Design the upper half of the housing round a tilting motor and its servo, 150 a year. The lower half meets it in the plane z = 0. Origin: the tilt axis in the housing's inboard face; x outboard, y aft, z up, with the motor pointing ahead.

Inside:
- a metal plate at x 1.2 to 3.7, its top edge at z 12.5 from y -25 to -9, at z 5 from y 17 to 22.3, and between them at radius 14.6; its flange for the motor, at y -25 to -22.5, reaches out to x 26 and up to z 12.5
- a motor 27.9 mm across, axis at x 16, z 0, from y -25 forward; its bell begins at y -29, spins and needs air
- a servo at x 12 to 35.5, y -6 to 17, up to z 6, with ears out to y -11 and 22 and a connector on top to z 10.5

A fixed disc of 29 mm stands 0.5 mm off the inboard face, and leads enter within 26.5 mm of diameter there. Propeller blades sweep back to y -41. When the pod stands upright, nothing may pass y 36. It swings at 500°/s; air presses with about 1 N.

The metal plate carries motor and servo, so the housing only keeps out dirt and smooths the air. A 1 mm wall of PA12 is enough, and powder printing adds grips and bosses without a mould.

The body is 37 mm wide and runs from y -32 to 32.5, which keeps it clear of blades and ground. Its top is at z 16. The outboard edge is rounded by 10 mm.

Two ribs with grooves straddle the plate's top edge, one ahead of the tilt axis and one behind it. They leave 0.175 mm on each side, and locate the shell sideways, downward and forward without loading the bearings; the lower half, screwed to it, keeps it from lifting. The ribs alone don't stop it from sliding aft, where the air presses it: the front one has 1 mm to go before it meets the plate's rising edge, and can ride up that. So a lip stands 0.175 mm ahead of the plate's front end, at x 0.5 to 4.9 and y -26.4 to -25.175, from z 10.5 up into the wall. Two 6.4 mm bosses, at x 18, y 27.5 and x 30, y -16, have 1.7 mm pilot holes for tapping screws from below. They stand clear of the servo.

The inboard opening is 27 mm across, so the 29 mm disc laps over it. The front opening leaves 0.6 mm round the bell, and a cut-out beside it lets air in behind the bell.

CAD program (CadQuery, mm):

```python
"""Left pod top."""

import cadquery as cq

SLIP = 0.35  # play of the metal plate in the ribs' grooves, both sides together
PILOT_D = 1.7  # for the 2.2 mm tapping screws
POD_W, POD_WALL, POD_EDGE = 37, 1, 10
POD_SIDE = [(-32, -16, 10.5), (-32, 16, 10.5), (32.5, 16, 14.5), (32.5, -16, 14.5)]  # y, z, corner radius
POD_SCREWS, POD_BOSS_D = [(18, 27.5), (30, -16)], 6.4
SPOUT_R = 9.9
SLOT_W = 6.6
CRADLE_X = 1.2
CRADLE_T = 2.5
CRADLE_HALF = 12.5
CRADLE_TAIL = 5
POSTS_Y = [(-11.4, -6.4), (17.3, 22.3)]
MOTOR_X, MOTOR_Y = 16, -25
MOTOR_D = 27.9


def block(x0, x1, y0, y1, z0, z1):
    return cq.Workplane("XY").box(x1 - x0, y1 - y0, z1 - z0, centered=False).translate((x0, y0, z0))


def pod_body(depth=0.0):
    (y0, z0, _), (y1, z1, _) = POD_SIDE[0], POD_SIDE[2]
    pod = block(depth, POD_W - depth, y0 + depth, y1 - depth, z0 + depth, z1 - depth)
    for y, z, r in POD_SIDE:
        pod = pod.edges(cq.selectors.NearestToPointSelector((POD_W / 2, y, z))).fillet(r - depth)
    pod = pod.faces(">X").edges().fillet(POD_EDGE - depth)
    return pod.faces("<X").edges().fillet(1.5 * POD_WALL - depth)


fittings = (
    block(0.5, CRADLE_X + CRADLE_T + 1.2, MOTOR_Y + CRADLE_T + SLIP / 2, -10, CRADLE_HALF - 2, 20)
    .union(block(0.5, CRADLE_X + CRADLE_T + 1.2, 17, POSTS_Y[1][1] + 1.5, CRADLE_TAIL - 1.5, 20))
    .union(block(0.5, CRADLE_X + CRADLE_T + 1.2, MOTOR_Y - 1.4, MOTOR_Y - SLIP / 2, CRADLE_HALF - 2, 20))  # lip ahead of the plate, keeps the shell from sliding aft
    .cut(block(CRADLE_X - SLIP / 2, CRADLE_X + CRADLE_T + SLIP / 2, MOTOR_Y, 0, 0, CRADLE_HALF))
    .cut(block(CRADLE_X - SLIP / 2, CRADLE_X + CRADLE_T + SLIP / 2, 0, POSTS_Y[1][1] + SLIP / 2, 0, CRADLE_TAIL))
    .union(cq.Workplane("XY").pushPoints(POD_SCREWS).circle(POD_BOSS_D / 2).extrude(20))
)

shell = (
    pod_body()
    .cut(pod_body(POD_WALL))
    .intersect(block(-1, POD_W + 1, -40, 40, 0, 20))
    .union(fittings.intersect(pod_body(POD_WALL / 2)))
    .cut(cq.Workplane("YZ", origin=(-1, 0, 0)).circle((2 * SPOUT_R + SLOT_W + 0.6) / 2).extrude(1 + CRADLE_X))
    .cut(cq.Workplane("XZ", origin=(MOTOR_X, MOTOR_Y, 0)).circle((MOTOR_D + 1.2) / 2).extrude(20))
    .cut(block(-1, MOTOR_X, MOTOR_Y - 20, MOTOR_Y - 1, -8, 8))  # lets air in behind the motor's bell
    .cut(cq.Workplane("XY").pushPoints(POD_SCREWS).circle(PILOT_D / 2).extrude(8.5))
)

result = shell
```
